Behind the knee servo of a robot leg, this piece holds the servo's near end and the stub of the knee's second bearing. Datum: shaft axis in the lug seat's plane; x toward the case's far end, z toward the horn, the leg's cover on the -y side, mm.
- Servo: case x -10.2 to 30.5, 19.7 wide, back at z -26.6. Near lug screws at x -14.1, y ±5. It slides in from +y with its lead on, which leaves the near end at z -23.3.
- Stub: flange 19 x 15 x 1.4, journal 9.85, free to shift about 0.6; shim bears at z -29.8.
- Shin: post ends at z -26.8; screws, 2.9 mm, at (34.2, 6.3) and (34.2, -0.3).
- Cover: rim at z -26.8, outer face y -15; screws, 2.2 mm, at (±15, -12.4).
- Loads: stall torque 1.0 N m; 6 N at the stub.
- The servo runs warm. Three a year.

ABS suits a wall that lies against a warm servo. The form is an L: a 3 mm wall behind the case and one 6.7 mm post for the near lugs. The far lugs belong to the shin. It is printed on the wall with the post up.

The servo has to enter sideways with its lead attached, so a gate with a 45° roof is cut under the post from the +y side. That leaves 7.4 mm of the post's root on the cover's side. At stall the lugs share 1.0 / 0.0485 = 21 N, which bends this root with about 550 N mm over 61 mm³, or 9 MPa across the layers. It is the weakest place, and I accept it for the easy fitting.

The wall widens toward the cover to reach its two screws and stops 0.5 mm short of the outer face. A keyed pocket and an 11 mm hole let the stub settle on the servo's axis before it is clamped.

The part in FreeCAD (millimetres):

```python
"""Knee carrier left."""

import FreeCAD as App
import Part
from FreeCAD import Vector

M3_CLEAR = 3.4
PILOT = 2.4
PILOT_DEPTH = 8.5
SMALL_CLEAR = 2.5
PLAY = 0.2
EDGE = 1
SERVO_NEAR = -10.2
SERVO_FAR = 30.5
SERVO_BELOW = -26.6
SERVO_ABOVE = 10
LUG_HOLES = [(x, y) for x in (-14.1, 34.4) for y in (-5, 5)]
GROMMET_W, GROMMET_Z = 4.6, -23.3
POCKET_PLAY, POST_T, CRADLE_W, BACK_T = 0.3, 6.7, 20, 3
POST_NEAR, POST_FAR = SERVO_NEAR - POCKET_PLAY, SERVO_FAR + POCKET_PLAY
CRADLE_NEAR, CRADLE_FAR = POST_NEAR - POST_T, POST_FAR + POST_T
BACK_IN = SERVO_BELOW - PLAY
LEAD_GATE = (GROMMET_W / 2 + POCKET_PLAY, GROMMET_Z + GROMMET_W / 2 + POCKET_PLAY)  # the lead's way through the near post, from the side
STUB_FLANGE = (19, 15, 1.4)
STUB_HOLE = 11
STUB_FLOAT = 0.6
SHIELD_FACE = 15
SHIELD_TOP = -20
SHIELD_WAIST = (19, 33)  # along the servo, where the shield narrows
SHIELD_SCREWS = [(-15, 12.4), (15, 12.4)]
CARRIER_TAIL, CARRIER_SCREWS = 4, [(34.2, -6.3), (34.2, 0.3)]
DOWN = Vector(0, 0, -1)


def block(xs, ys, zs):
    """A box between limits."""
    return Part.makeBox(*(max(v) - min(v) for v in (xs, ys, zs)), Vector(min(xs), min(ys), min(zs)))


def prism(points, way):
    return Part.Face(Part.makePolygon(points + points[:1])).extrude(way)


def drill(points, d, depth):
    return [Part.makeCylinder(d / 2, depth, p, DOWN) for p in points]


def level(points, z):
    return [Vector(x, y, z) for x, y in points]


def span(middle, width):
    return middle - width / 2, middle + width / 2


def servo_room():
    """What a holder leaves free: the case, the pilots of the lug screws, the lead's way and the stub's seat.
    The servo comes in with its lead from the side, through a gate under the near post."""
    case = block((POST_NEAR, POST_FAR), span(0, CRADLE_W + 2 * PLAY), (BACK_IN, SERVO_ABOVE))

    (back, top), mouth = LEAD_GATE, CRADLE_W / 2
    gate = prism([Vector(CRADLE_NEAR, y, z) for y, z in ((back, BACK_IN), (-mouth, BACK_IN), (-mouth, top + back + mouth), (back, top))], Vector(POST_T, 0, 0))

    length, width, depth = STUB_FLANGE[0] + 2 * STUB_FLOAT, STUB_FLANGE[1] + 2 * STUB_FLOAT, STUB_FLANGE[2]
    seat = block(span(0, length), span(0, width), (BACK_IN - depth, BACK_IN))
    seat = seat.makeFillet(2, [e for e in seat.Edges if abs(e.Length - depth) < 1e-3])

    pilots = drill(level(LUG_HOLES, 0), PILOT, PILOT_DEPTH)
    return [case, gate, seat] + pilots + drill([Vector(0, 0, BACK_IN)], STUB_HOLE, BACK_T)


def make_knee_carrier_right():
    """The wall behind the knee servo, with its near post, in the servo's own frame."""
    half, out = CRADLE_W / 2, SHIELD_FACE - EDGE / 2
    plan = [(CRADLE_NEAR, -half), (CRADLE_FAR, -half), (CRADLE_FAR, CARRIER_TAIL), (POST_FAR, CARRIER_TAIL), (SHIELD_WAIST[0], out), (SHIELD_TOP + EDGE, out), (SHIELD_TOP + EDGE, half), (CRADLE_NEAR, half)]
    wall = prism(level(plan, BACK_IN), DOWN * BACK_T)
    corners = [e for e in wall.Edges if abs(e.CenterOfMass.y - out) < 1e-3 and abs(e.Length - BACK_T) < 1e-3]
    wall = wall.makeFillet(2, corners)

    post = block((CRADLE_NEAR, POST_NEAR), (-half, half), (BACK_IN, 0))
    carrier = wall.fuse(post).removeSplitter()
    carrier = carrier.cut(servo_room())
    carrier = carrier.cut(drill(level(CARRIER_SCREWS, BACK_IN), M3_CLEAR, BACK_T))
    carrier = carrier.cut(drill(level(SHIELD_SCREWS, BACK_IN), SMALL_CLEAR, BACK_T))
    return carrier.removeSplitter()


right = make_knee_carrier_right()

result = right.mirror(Vector(0, 0, 0), Vector(0, 1, 0))
Part.show(result)
```
